Design the ring that ends the stroke of an air cylinder by landing on its rear plate. It also carries a coolant union and catches its leaks. Heights run from the rear plate.

- Piston tail: shoulder 48.8 mm across at height 2, M40 x 1.5 thread from 5 to 20, tightened to 400 N m (50 kN). The tail cannot turn, and its thread is timed: it starts at a set angle.
- A wiper's lip, 51 mm across, stands 0.3 mm out of a 55.6 mm opening in the plate.
- Union: four M6 on a 55 mm circle at 0°, 90°, 180° and 270°; four M4 on 67 mm at ±45° and ±135°.
- Leaks leave through Rp1/8 hose threads, whichever side the hose comes from.
- Air fittings at 135° and −45° reach in to a 146 mm circle.
- The outside is a switch target.
- Load: 32.4 kN at each landing. Coolant mist.
- Quantity: 1,200 a year.

Every landing pulls on the thread, so the ring is 42CrMo4, turned from bar and blackened. It is 20 mm high to use the whole tail thread. Its 135 mm outside stays 5.5 mm inside the air fittings and gives the switches a steel edge.

Underneath, a recess 56 mm across and 2 mm deep lets the ring seat on the tail's shoulder and clears the wiper's lip. The rest of the face lands on the plate.

On top, a 74 mm hub holds the union's eight threads. Round it a trough, 110 mm across and 8 mm deep, catches the leaks.

Four drains leave at 0°, 90°, 180° and 270°, about 45° away from the air fittings. The ring's thread is timed to match the tail's, so that at 400 N m the drains lie within 5° of these angles. Their axes lie 1 mm below the trough's floor, so it empties fully. Drilled before the trough is milled, they end as four slots in its floor, where a wrench can grip to tighten the ring.

The part in build123d (millimetres):

```python
"""Stop ring."""

from math import cos, radians, sin, tan
from build123d import *

EDGE = 0.5


def polar(circle, *angles):
    return [(circle / 2 * cos(radians(a)), circle / 2 * sin(radians(a))) for a in angles]


def corners(circle, angle):
    return polar(circle, angle, 180 - angle, 180 + angle, -angle)


THREAD_D = 40
FILLET = 1  # in the stop ring's trough
RING_D, RING_H, TROUGH_D, RING_HUB_D, TROUGH_DEPTH = 135, 20, 110, 74, 8
RECESS_D, RECESS_DEPTH = 56, 2  # takes the tail's lead-in and the wiper's lip
UNION_TAPS = [((6, 5, 10, 13), polar(55, 0, 90, 180, 270)), ((4, 3.3, 8, 10), corners(67, 45))]  # for the coolant union
DRAINS = (0, 90, 180, 270)
DRAIN_Z = 11
DRAIN_TAP = (9.73, 8.6, 8.5, 18.5)  # Rp1/8, ISO 7-1
UP = (Align.CENTER, Align.CENTER, Align.MIN)


def ring(inner, outer, z, height):
    """A plain ring; taken away, it leaves a groove."""
    with BuildPart() as body:
        with BuildSketch(Plane.XY.offset(z)):
            Circle(outer / 2)
            Circle(inner / 2, mode=Mode.SUBTRACT)
        extrude(amount=height)
    return body.part


def turned(*points):
    """A body of revolution from (diameter, z) points."""
    with BuildPart() as body:
        with BuildSketch(Plane.XZ):
            Polygon(*[(d / 2, z) for d, z in points], align=None)
        revolve(axis=Axis.Z)
    return body.part


def point_length(d, angle=140):
    return d / 2 / tan(radians(angle / 2))


def tapped_hole(thread, drill, thread_depth, depth, point=140):
    """The room of a blind tapped hole, from z = 0 down."""
    return turned((0, 0), (thread, 0), (thread, -thread_depth), (drill, -thread_depth), (drill, -depth), (0, -depth - point_length(drill, point)))


def rims(body, d, z):
    """The circular edges of diameter d at height z."""
    return [e for e in body.edges().filter_by(GeomType.CIRCLE) if abs(2 * e.radius - d) < 0.01 and abs(e.arc_center.Z - z) < 0.01]


with BuildPart() as stop:
    add(ring(THREAD_D, RING_D, 0, RING_H))
    add(ring(RING_HUB_D, TROUGH_D, RING_H - TROUGH_DEPTH, TROUGH_DEPTH), mode=Mode.SUBTRACT)
    fillet(rims(stop, RING_HUB_D, RING_H - TROUGH_DEPTH) + rims(stop, TROUGH_D, RING_H - TROUGH_DEPTH), FILLET)
    Cylinder(RECESS_D / 2, RECESS_DEPTH, align=UP, mode=Mode.SUBTRACT)
    levels = stop.edges().filter_by(GeomType.CIRCLE).group_by(Axis.Z)
    chamfer(levels[0] + levels[-1] + rims(stop, THREAD_D, RECESS_DEPTH), EDGE)
    for tap, places in UNION_TAPS:
        with Locations([(x, y, RING_H) for x, y in places]):
            add(tapped_hole(*tap), mode=Mode.SUBTRACT)
    with Locations([Rot(0, 0, a) * Pos(RING_D / 2, 0, DRAIN_Z) * Rot(0, 90, 0) for a in DRAINS]):
        add(tapped_hole(*DRAIN_TAP, point=118), mode=Mode.SUBTRACT)

result = stop.part
```
